Two 5 mm acrylic sheets lie loose on 30 mm wide steel beams inside a prize machine, and six of these parts keep them down, three on each. At each place the sheet has a 5 mm hole over a 2.6 mm hole in the beam's 1.5 mm top wall; measured from that hole along the beam, the nearest post's face is 45 mm away. If a claw hooks a sheet, its winch stalls at 65 N and may pull on one end of the part. Players see it through the glass, and staff brush past it when they restock. The yearly need is 1200.

A screw head alone would barely cover the sheet's 5 mm hole and would press on the acrylic right at its edge. So a flat plate spreads the grip: 80 by 26 mm, with one 4 mm hole in the middle for a 3.5 mm tapping screw. Its end stops 5 mm short of the post, and 26 mm keeps it within the beam's width.

The thickness comes from the snagged claw. With 65 N at one end, 40 mm from the screw, the moment is 2600 N mm. The section through the hole is (26 - 4) × 3² / 6 = 33 mm³, which gives 79 MPa. At 2 mm it would be 177 MPa, too close to the yield of about 205.

Stainless 304 needs no coating that prizes could rub off. The plate is laser-cut with 3 mm corners, then tumbled, so that it has no edge to catch plush or fingers.

The part in build123d (millimetres):

```python
"""Platform clip."""

import math
from functools import cache
from build123d import *

PLATE = 3
PASS = 4
CLIP_L = 80
CLIP_W = 26
X, Y, Z = Vector(1, 0, 0), Vector(0, 1, 0), Vector(0, 0, 1)


def outline(corners):
    """A face through corners (u, v), or (u, v, radius) where they are round."""
    runs = []
    for before, corner, after in zip([corners[-1], *corners], corners, [*corners[1:], corners[0]]):
        at = Vector(*corner[:2])
        if len(corner) < 3 or not corner[2]:
            runs.append((at,))
            continue
        back, on = (Vector(*before[:2]) - at).normalized(), (Vector(*after[:2]) - at).normalized()
        half, radius = math.acos(back.dot(on)) / 2, corner[2]
        reach, rise = radius / math.tan(half), radius / math.sin(half) - radius
        runs.append((at + back * reach, at + (back + on).normalized() * rise, at + on * reach))
    edges = []
    for run, following in zip(runs, [*runs[1:], runs[0]]):
        if len(run) == 3:
            edges.append(Edge.make_three_point_arc(*run))
        if (following[0] - run[-1]).length > 1e-6:
            edges.append(Edge.make_line(run[-1], following[0]))
    return Face(Wire(edges))


def rect(u0, u1, v0, v1, r=0):
    return outline([(u0, v0, r), (u1, v0, r), (u1, v1, r), (u0, v1, r)])


def rects(size, spots=((0, 0),), r=0):
    return [rect(u - size[0] / 2, u + size[0] / 2, v - size[1] / 2, v + size[1] / 2, r) for u, v in spots]


def discs(d, spots=((0, 0),)):
    return [Face(Wire.make_circle(d / 2, Plane((u, v, 0)))) for u, v in spots]


def pad(faces, axis, start, end, mode=Mode.ADD, turn=0):
    """Extrudes faces from start to end along "x" (drawn in y, z), "y" (in x, z) or "z" (in x, y), turned about z."""
    plane, way = {"x": (Plane.YZ.offset(start), X), "y": (Plane.XZ.offset(-start), Y), "z": (Plane.XY.offset(start), Z)}[axis]
    faces = faces if isinstance(faces, list) else [faces]
    extrude([Rot(0, 0, turn) * (plane.location * face) for face in faces], amount=end - start, dir=way.rotate(Axis.Z, turn), mode=mode)


def cut(faces, axis, start, end, turn=0):
    pad(faces, axis, start, end, Mode.SUBTRACT, turn)


def holes(d, spots, axis, start, end, turn=0):
    cut(discs(d, spots), axis, start, end, turn)


@cache
def make_platform_clip():
    with BuildPart() as part:
        pad(rects((CLIP_L, CLIP_W), r=3), "z", 0, PLATE)
        holes(PASS, [(0, 0)], "z", 0, PLATE)
    return part.part


result = make_platform_clip()
```
